Two equipment boxes hang under a drone's winch, one on each side of the delivery hook. They need a plate across their undersides that ties them together and keeps a swinging line away; 150 a year.

The origin is the hook's axis, with y rearward. The left box spans x = -106 to -37, y = 3 to 40; the right one x = 93 to 135, y = -24 to 24. They offer screw posts for 2.9 mm tapping screws at (-92.5, 35.5), (-42, 7.5), (97.5, 19.5) and (130.5, -19.5). Their own mounting screws are reached from below at (-84, 8.5), (-42.5, 34.5), (98, -19) and (130, 19).

A camera at (-76, 25) and a rangefinder at (-55, 21) look down. The hook rises past the plate turned any way and sweeps a radius of 26 mm. A hand must reach it from the front. The line may rub the edge in wind and rain.

The plate ties the boxes behind the hook only, so the front stays open to a hand. A half-round edge of 35 mm radius passes the hook with 9 mm to spare, and that leaves room for a nylon trim on the edge, so the line doesn't rub on metal there. Behind the hook the plate is 15 mm wide at its narrowest.

The half-round edge meets the straight front edge in two corners, 35 mm to each side of the hook's axis. A line that swings straight sideways passes 3 mm ahead of them, misses the trim and can come back against bare metal, and a hand reaches in between them. So both corners have a radius of 3 mm, and the plate's outline is rounded over by 0.5 mm on both faces and smoothed before anodising. The line can still touch metal there, but no sharp edge. The rounding runs on under the trim, whose 2 mm lips reach past it. The radii leave 99 mm of the half-round edge, so I ask the trim's designer to cut it to 98 mm instead of 103, which would overhang by 2 mm at each end.

I laser-cut it from 1.5 mm 7075. The long, narrow shape has to stay flat without flanges, and the stronger alloy resists being bent in handling. The edges are deburred before anodising.

Four 3.4 mm holes take the screws into the boxes' posts. Four 6 mm holes let a driver through to the boxes' own mounting screws, so the whole group comes off the winch without being taken apart. One window clears the views of the camera and the rangefinder. A long slot towards the right box takes out metal that carries little.

The model, in CadQuery:

```python
"""Guard plate. It ties the two boxes, and passes behind the hook, which may come up turned any way."""

import math

import cadquery as cq

M3_CLEAR = 3.4
WINCH_HALF = 50
SENSOR_BOX = (-97, -37, 3, 40)
SENSOR_HANGERS = [(-84, 8.5), (-42.5, 34.5)]
SENSOR_POSTS = [(-92.5, 35.5), (-42, 7.5)]
CONTROL_BOX, CONTROL_HANGERS, CONTROL_POSTS = (93, 135, -24, 24), [(98, -19), (130, 19)], [(130.5, -19.5), (97.5, 19.5)]
DRIVER_HOLE = 6.5
GUARD_T = 1.5
HOOK_ROOM = 70
CORNER_ROUND, EDGE_ROUND = 3, 0.5  # beside the hook, and along the outline on both faces
LANDING_CAMERA_AT = (-76, 25)
RANGEFINDER_AT = (-55, 21)


def slot(a, b, width):
    """A slot with round ends about a and b."""
    length = math.hypot(b[0] - a[0], b[1] - a[1]) + width
    angle = math.degrees(math.atan2(b[1] - a[1], b[0] - a[0]))
    middle = ((a[0] + b[0]) / 2, (a[1] + b[1]) / 2)
    return cq.Workplane("XY").pushPoints([middle]).slot2D(length, width, angle).extrude(GUARD_T)


def rectangle(u0, u1, v0, v1, radius):
    """A rectangular opening with rounded corners."""
    return (
        cq.Workplane("XY")
        .box(u1 - u0, v1 - v0, GUARD_T, centered=False)
        .edges("|Z")
        .fillet(radius)
        .translate((u0, v0, 0))
    )


BOX_HANGERS, BOX_POSTS = SENSOR_HANGERS + CONTROL_HANGERS, SENSOR_POSTS + CONTROL_POSTS

(left, _, front, back), (x0, x1, y0, y1) = SENSOR_BOX, CONTROL_BOX
plate = (
    cq.Workplane("XY")
    .polyline([(left - 9, front), (72, front), (x0, y0), (x1, y0), (x1, y1), (30, WINCH_HALF), (-30, WINCH_HALF), (-50, back), (left - 9, back)])
    .close()
    .extrude(GUARD_T)
    .edges("|Z")
    .fillet(3)
    .cut(cq.Workplane("XY").circle(HOOK_ROOM / 2).extrude(GUARD_T))
)
# A swinging line or a hand may touch the two corners beside the hook. The outline is rounded over before the holes are cut
plate = (
    plate.edges("|Z")
    .filter(lambda e: abs(e.Center().x) < HOOK_ROOM / 2 and abs(e.Center().y - front) < 0.01)
    .fillet(CORNER_ROUND)
)
plate = plate.faces("|Z").edges().fillet(EDGE_ROUND)
plate = (
    plate.cut(slot((56, 24), (112, 0), 14))
    .cut(rectangle(LANDING_CAMERA_AT[0] - 10, RANGEFINDER_AT[0] + 6, 14.5, 35, 4))
    .cut(slot((RANGEFINDER_AT[0], RANGEFINDER_AT[1] - 5), (RANGEFINDER_AT[0], RANGEFINDER_AT[1] + 5), 11))
    .cut(cq.Workplane("XY").pushPoints(BOX_POSTS).circle(M3_CLEAR / 2).extrude(GUARD_T))
    .cut(cq.Workplane("XY").pushPoints(BOX_HANGERS).circle((DRIVER_HOLE - 0.5) / 2).extrude(GUARD_T))
)

result = plate
```
